Between a motor's rear shield and its plastic encoder cover we need a seal good for IP65. All sizes are from the shaft's axis.

Both pieces are 86 mm square outside, with corners cut back to 43.8 mm on the diagonal. Inside, the shield is open up to 39.5 mm from the axis at the middle of each side. Eight screws lie round the edge, at (24.5, 38.5) and (-24.5, 38.5) and their quarter turns. Four are M4 with 7 mm heads that stand on the shield. Four are M3 and hold the cover; round each of these the cover has an 8 mm collar that stops it 1.2 mm from the shield. Water can get to every screw. The cover's rim is 2.5 mm wide along the sides. Round the screws both pieces have walls that turn inward: the shield's reaches 7.5 mm in from each screw's centre, the cover's 6.5 mm. Expect oil mist and about 90 °C. The cover comes off for service. 20,000 a year.

Water reaches all eight screws, so the safest line for the seal is inside every one of them. Then no screw hole passes through the gasket, and none can leak past it.

It is one closed loop, cut from 1.5 mm NBR sheet on a steel-rule die. The collars stop the cover at 1.2 mm, which squeezes the rubber by 20% however hard the screws are driven.

Along the sides the band is 3.5 mm wide, from 39.5 out to the edge, so it covers the cover's 2.5 mm rim with some to spare for placing. At each screw it turns inward round a notch 8.5 mm wide, which clears both the 7 mm heads and the 8 mm collars. The band keeps at least 3.25 mm there, and the cover's wall presses on 2.25 mm of it. NBR stands the oil, and a flat sheet part is easily replaced when the cover has been off.

The part in CadQuery (millimetres):

```python
"""Cover gasket."""

import math
import cadquery as cq

FRAME, LOBE, RELIEF = 86, 29, 33  # across the flats, half a flat, where the corner relief's slope starts
LOBE_R, RELIEF_R = 2, 1
PORT_X, PORT_Y = 24.5, 38.5  # a screw port in each of the eight lobes
NOTCH_W = 8.5
WEB = 3.5
GASKET_T = 1.5


def polar(radius, angle):
    return radius * math.cos(math.radians(angle)), radius * math.sin(math.radians(angle))


def turned(point, angle):
    c, s = polar(1, angle)
    return point[0] * c - point[1] * s, point[0] * s + point[1] * c


def four_times(points):
    return [turned(p, 90 * k) for k in range(4) for p in points]


def reach(edge):
    """Distance of an upright edge from the axis."""
    return math.hypot(edge.Center().x, edge.Center().y)


def frame_body():
    """The square with relieved corners that housing, rear shield and cover have."""
    relief = math.hypot(LOBE, RELIEF)
    return (
        cq.Workplane("XY")
        .polyline(four_times([(FRAME / 2, LOBE), (RELIEF, LOBE), (LOBE, RELIEF), (LOBE, FRAME / 2)]))
        .close()
        .extrude(GASKET_T)
        .edges("|Z").filter(lambda e: reach(e) > relief + 1).fillet(LOBE_R)
        .edges("|Z").filter(lambda e: abs(reach(e) - relief) < 0.01).fillet(RELIEF_R)
    )


def room_body(wall):
    """The room inside that outline, which passes round the eight screw ports."""
    boss = NOTCH_W / 2 + wall - 0.25
    out, bay, core = FRAME / 2 - wall, PORT_X - boss, PORT_Y - boss
    inner = math.hypot(core, bay)
    return (
        cq.Workplane("XY")
        .polyline(four_times([(out, bay), (core, bay), (core, LOBE - wall), (LOBE - wall, core), (bay, core), (bay, out)]))
        .close()
        .extrude(GASKET_T)
        .edges("|Z").filter(lambda e: reach(e) > inner + 1).fillet(1.5)
        .edges("|Z").filter(lambda e: abs(reach(e) - inner) < 0.01).fillet(wall + 2.5)
    )


def lobe_notch(x, y, width=NOTCH_W):
    """Room for a screw head in a lobe: open to the flat and to the relief."""
    r = width / 2
    side = math.copysign(1, x)
    dx, dy = polar(r, 45)
    return (
        cq.Workplane("XY")
        .moveTo(x - side * r, y + width)
        .lineTo(x - side * r, y)
        .threePointArc((x - side * dx, y - dy), (x, y - r))
        .lineTo(x + side * width, y - r)
        .lineTo(x + side * width, y + width)
        .close()
        .extrude(GASKET_T)
    )


result = frame_body().cut(room_body(WEB))
for port_x in (-PORT_X, PORT_X):  # it passes inside all eight screws
    notch = lobe_notch(port_x, PORT_Y)
    for k in range(4):
        result = result.cut(notch.rotate((0, 0, 0), (0, 0, 1), 90 * k))
```
